Fat and water run down the sloping control panel of a fryer and must not follow the thermostat's shaft inside, where the mains terminals are. Design the seal for that hole; 4,000 a year.

All sizes are from the shaft's axis. The shaft is 6 mm in diameter and round where it passes the panel; its flat starts further out. The hole in the 1 mm steel panel is 7.5 mm. Behind the panel sits the thermostat's bracket, 16 x 40 mm and flat, with M4 screws through the panel at 14 mm either side along its length. Once they are tight, 0.85 mm is left between bracket and panel.

The shaft turns through 270° many times a day and must stay easy to turn. The panel gets warm from the fryer below.

The space is a flat gap of 0.85 mm, so the seal is a flat pad: silicone sheet, 1 mm thick, squeezed by 15% when the screws are tight. Silicone stands the warmth and stays soft.

It has the bracket's outline, 16 x 40 mm with 3 mm corners. That closes the panel's hole all round and also seals the two screw holes, which are 4.5 mm in the pad.

The middle hole is 5.5 mm, half a millimetre smaller than the shaft. The pad hugs the round steel, but such a thin edge drags little when the knob is turned.

One stroke of a steel-rule die cuts outline and holes. The webs between the holes are 9 mm wide, so the pad keeps its shape as it is cut and fitted.

The part in FreeCAD (millimetres):

```python
"""Shaft seal."""

import FreeCAD as App
import Part
from FreeCAD import Vector

CLEAR_D = 4.5
SHAFT_D = 6
STAT_PITCH = 28
SEAL_H = 16
SEAL_W = 40
SEAL_T = 1
SEAL_HOLES = [(0, SHAFT_D - 0.5), (STAT_PITCH / 2, CLEAR_D)]
FLANGE_R = 3
width = SEAL_W
t = SEAL_T
holes = SEAL_HOLES
high = SEAL_H

plate = Part.makeBox(high, width, t, Vector(-high / 2, -width / 2, 0))
upright = [e for e in plate.Edges if e.BoundBox.ZLength > t / 2]
plate = plate.makeFillet(FLANGE_R, upright)

for y, d in holes:
    for pos in {-y, y}:
        plate = plate.cut(Part.makeCylinder(d / 2, t + 2, Vector(0, pos, -1)))

result = plate
Part.show(result)
```
